A 1.65 kg walking robot needs grip on smooth desks, and this pad gives it, glued under the flat plastic sole. From the point below the ankle's roll axis, the sole runs 46 mm back, 75 forward, 17 inward and 56 outward, with rounded corners. Four countersunk heads of 6.7 mm lie in it at 11 forward and 11 back, each 5 inward and 11 outward. Four pan heads of 4.2 mm lie deeper: 60 forward at 0 and 36 outward, and 34 back at 2 inward and 31 outward. A technician must reach all eight screws with the pad in place. The whole weight, 16.2 N, can rest on one foot. Left and right soles are mirror images, and 6,000 pads a year should serve both.

Grip and a flat stance are all this part has to give, so it is plain rubber sheet, 1 mm thick, cut on a steel-rule die.

The outline is about 114 x 64 mm and stays inside the sole's edge all round, so that the rubber does not catch and peel when the foot scuffs. Its corners have large radii, from 17 mm up, which a bent steel rule follows easily.

Eight holes match the screws: 7 mm for the countersunk heads and 5 mm for the pan heads. Each is a little wider than its head, so the screws come out without lifting the glued pad.

The sheet has no shaped face. Turned over, the same pad fits the other foot, and one die makes all of them.

The part in build123d (millimetres):

```python
"""Sole pad."""

import math
from build123d import *

RIB_DRAFT = 0.55  # degrees, on ribs, posts and pockets
PAD_T = 1
FOOT_SCREWS = [(60, 0), (60, 36), (-34, -2), (-34, 31)]
PAD = [(-43, -12, 17), (71, -11, 20), (71, 49.5, 30), (15, 52, 60), (-43, 44, 20)]
BRACKET_SCREWS = [(x, y) for x in (-11, 11) for y in (-5, 11)]


def tan(degrees):
    return math.tan(math.radians(degrees))


def outline(points, grow=0.0, z=0.0):
    """The closed outline through corners (x, y, radius), moved outward by grow."""
    corners = [Vector(p[0], p[1], z) for p in points]
    turn = math.copysign(1, sum(a.X * b.Y - a.Y * b.X for a, b in zip(corners, corners[1:] + corners[:1])))
    edges, ends = [], []
    for k, corner in enumerate(corners):
        a, b = (corner - corners[k - 1]).normalized(), (corners[(k + 1) % len(corners)] - corner).normalized()
        bend = math.atan2(a.cross(b).Z, a.dot(b))
        corner += Vector(a.Y + b.Y, -a.X - b.X) * (turn * grow / (1 + a.dot(b)))
        r = points[k][2] and max(points[k][2] + grow * turn * math.copysign(1, bend), 0.2)
        reach = r * abs(math.tan(bend / 2))
        ends.append((corner - a * reach, corner + (b - a).normalized() * (r / math.cos(bend / 2) - r), corner + b * reach))
    for k, (start, middle, end) in enumerate(ends):
        if (start - ends[k - 1][2]).length > 1e-6:
            edges.append(Edge.make_line(ends[k - 1][2], start))
        if points[k][2]:
            edges.append(Edge.make_three_point_arc(start, middle, end))
    return Wire(edges)


def prism(points, z0, z1, grow=0.0, draft=RIB_DRAFT):
    """An outline, true at z0, drawn to z1; with a positive draft it narrows toward +z."""
    block = Solid.extrude(Face(outline(points, grow, z0)), (0, 0, z1 - z0))
    sides = [f for f in block.faces() if abs(f.normal_at().Z) < 0.5]
    return block.draft(sides, Plane.XY.offset(z0), draft) if draft else block


def peg(x, y, d, z0, z1, draft=RIB_DRAFT):
    """A round of diameter d at z0, drawn to z1; with a positive draft it narrows toward +z."""
    low, high = sorted([(z0, d / 2), (z1, d / 2 - (z1 - z0) * tan(draft))])
    base = Plane((x, y, low[0]), x_dir=(0.6, 0.8, 0), z_dir=(0, 0, 1))
    return Solid.make_cone(low[1], high[1], high[0] - low[0], base) if draft else Solid.make_cylinder(d / 2, high[0] - low[0], base)


def cut(*tools):
    add(tools, mode=Mode.SUBTRACT, clean=False)


def join(*shapes):
    add(shapes, clean=False)


PAD_HOLES = [(*p, 7) for p in BRACKET_SCREWS] + [(*p, 5) for p in FOOT_SCREWS]  # the screws come out without the pad

with BuildPart() as part:
    join(prism(PAD, 0, PAD_T, 0, 0))
    cut(*[peg(x, y, d, -1, 2, 0) for x, y, d in PAD_HOLES])

result = part.part
```
